- A lengthwise member in the floor frame of a driving simulator's cockpit. One runs each side, 172 mm from the middle line.
- It joins two crossmembers of 40 mm square tube, whose facing sides are 500 mm apart.
- A 3 mm steel floor sheet lies on top of it and of the crossmembers, so their tops must be level. Without support here it would span about a metre from side to side.
- Drivers of up to 120 kg step on it as they board. Allow 1,200 N at mid length.
- The frame shakes at up to 0.35 g, indoors.
- 160 a year.

The floor has to lie flat across crossmembers and rails, so the rail is 40 mm high as they are. I use 40 mm square tube with a 4 mm wall, in S235.

Taken as resting freely on its ends, a boarding driver makes 1,200 N × 500 mm / 4 = 150 N m. The tube's section modulus is 5,800 mm³, so the stress is 26 MPa. That leaves plenty for jumping and for the ride.

Both ends are sawn square at 500 mm, to butt against the crossmembers' sides and be welded there. The rail's top and bottom walls meet the crossmembers' rounded edges, of 6 mm radius, so the weld has to fill a groove there; on top it is then ground flush, or the floor won't lie flat. There are no holes or notches, so the two rails are alike and can't be fitted the wrong way round. With both in place the floor's clear span between them is 304 mm.

The model, in OpenSCAD:

```openscad
// Deck rail.

$fn = 96;

DECK_TUBE = 40;
DECK_WALL = 4;
CROSS_X = 330;
SEAT_LEGS = [-460, -210];
DECK_RAIL_L = CROSS_X - SEAT_LEGS[1] - DECK_TUBE;
w = DECK_TUBE;
h = DECK_TUBE;
wall = DECK_WALL;
length = DECK_RAIL_L;

module rounded_rectangle(w, h, r) {
    offset(r = r)
        square([w - 2 * r, h - 2 * r], center = true);
}

module tube() {
    rotate([90, 0, 90])
        linear_extrude(height = length, center = true)
            difference() {
                rounded_rectangle(w, h, 1.5 * wall);
                rounded_rectangle(w - 2 * wall, h - 2 * wall, 0.5 * wall);
            }
}

tube();
```
